The clear foot of a square twist-up lipstick case, showing a coloured core. Heights are from the table.

- Core: a round cup standing at 7 mm, its top at 20.5 mm. It is 19.3 mm across at the top, narrows by 0.6° a side, and has a 1 mm round at its foot. Four ribs toward the case's corners measure 19.58 mm across at the top.
- Collar: 22 mm across flats, lower edge at 20.5 mm, glued round the base through a 20 mm square opening, 2.1 mm deep at the corners only. Its nameplate hangs at the front down to 16.3 mm, 10.95 mm from the axis.
- Two ears of the mechanism, left and right at 20.5 mm, bring 0.3 N·m. They are 8.9 mm wide, 1 mm thick and reach 9.9 mm out.
- All squares have sides bowed on arcs centred 39 mm beyond the axis.
- A 17 mm label, 0.1 mm thick, goes underneath.
- 2,000,000 a year; handbag use.

The core has to be seen, so the base is clear acrylic, moulded in a polished tool. It parts at the 20.5 mm shoulder, where it is 21.8 mm wide, just inside the collar. Outside and bore both narrow downward by 0.6° a side, which keeps the wall at 1.15 mm.

The bore is 19.5 mm at the shoulder. That leaves the core 0.1 mm a side, and only its ribs press, toward the corners, where the base is thickest.

Four corner posts, 2 mm high on a 19.8 mm square, give the collar a 0.1 mm glue gap. The 9 mm gaps between them key the ears: 300 / (2 × 9.2) = 16 N on about 1 mm² each.

The floor is 6.9 mm thick and reads as a solid block. It is slow to pack, so the gate feeds it directly from below. Its pip sits in a dimple 2.8 mm wide and 0.3 mm deep, which the label covers.

CAD program (FreeCAD, mm):

```python
"""Base."""

import math

import FreeCAD as App
import Part
from FreeCAD import Vector

CASE_W = 22
BOW_CENTRE = 39  # from the axis to the centre of each side's arc
CORNER_R, LEAST_CORNER_R = 1.6, 0.6
PLAY = 0.2
DRAFT = 0.6
BASE_W, BASE_H, BASE_FLOOR, BASE_CORNER, BASE_EDGE = 21.8, 20.5, 7, 1.2, 0.4
SPIGOT_W, SPIGOT_H, NOTCH_W = 19.8, 2, 9  # four corner posts carry the collar
GATE_D, DIMPLE_D, DIMPLE_H = 1.6, 2.8, 0.3
LABEL_T = 0.1
CORE_D, CORE_EDGE = 19.3, 1
TAPER = math.tan(math.radians(DRAFT))
BASE_BORE = CORE_D + PLAY


def outline(width, height, corner_r=None):
    """The bowed square at `height`, `width` across its flats; all widths run parallel."""
    corner_r = corner_r or max(CORNER_R - (CASE_W - width) / 2, LEAST_CORNER_R)
    side_r = BOW_CENTRE + width / 2
    # the corner arc's centre lies on the diagonal, and it meets the side's arc at (x, y)
    centre = (math.sqrt(2 * (side_r - corner_r) ** 2 - BOW_CENTRE**2) - BOW_CENTRE) / 2
    x = (centre + BOW_CENTRE) * side_r / (side_r - corner_r) - BOW_CENTRE
    y = centre * side_r / (side_r - corner_r)
    tip = centre + corner_r / math.sqrt(2)

    edges = []
    start = Vector(x, -y, height)
    points = [(width / 2, 0), (x, y), (tip, tip), (y, x)]
    for _ in range(4):
        side_mid, side_end, corner_mid, corner_end = [Vector(px, py, height) for px, py in points]
        edges.append(Part.Arc(start, side_mid, side_end).toShape())
        edges.append(Part.Arc(side_end, corner_mid, corner_end).toShape())
        start = corner_end
        points = [(-py, px) for px, py in points]
    return Part.Wire(edges)


def plug(diameter, top, bottom):
    """A round block, `diameter` across at its top, with draft toward its bottom."""
    return Part.makeCone(
        diameter / 2 - TAPER * (top - bottom), diameter / 2, top - bottom, Vector(0, 0, bottom)
    )


def edges_at(shape, height):
    """The edges of `shape` that lie level at `height`."""
    return [edge for edge in shape.Edges if abs(edge.CenterOfMass.z - height) < 0.01]


# block with draft toward its bottom
top = outline(BASE_W, BASE_H, BASE_CORNER)
bottom = outline(BASE_W - 2 * TAPER * (BASE_H - LABEL_T), LABEL_T, BASE_CORNER)
base = Part.makeLoft([top, bottom], True, True)
base = base.makeFillet(BASE_EDGE, edges_at(base, LABEL_T))

# corner posts
bar = Part.makeBox(2 * CASE_W, NOTCH_W, SPIGOT_H, Vector(-CASE_W, -NOTCH_W / 2, BASE_H))
spigot = Part.Face(outline(SPIGOT_W, BASE_H)).extrude(Vector(0, 0, SPIGOT_H))
spigot = spigot.cut(bar).cut(bar.rotated(Vector(0, 0, 0), Vector(0, 0, 1), 90))
base = base.fuse(spigot)

# bore, rounded at its floor
bore = plug(BASE_BORE + 2 * TAPER * SPIGOT_H, BASE_H + SPIGOT_H, BASE_FLOOR)
base = base.cut(bore.makeFillet(CORE_EDGE, edges_at(bore, BASE_FLOOR)))

# the gate's pip in its dimple
dimple = Part.makeCone(DIMPLE_D / 2, DIMPLE_D / 2 - DIMPLE_H, DIMPLE_H, Vector(0, 0, LABEL_T))
pip = Part.makeCylinder(GATE_D / 2, DIMPLE_H, Vector(0, 0, LABEL_T))
base = base.cut(dimple).fuse(pip)

result = base
Part.show(result)
```
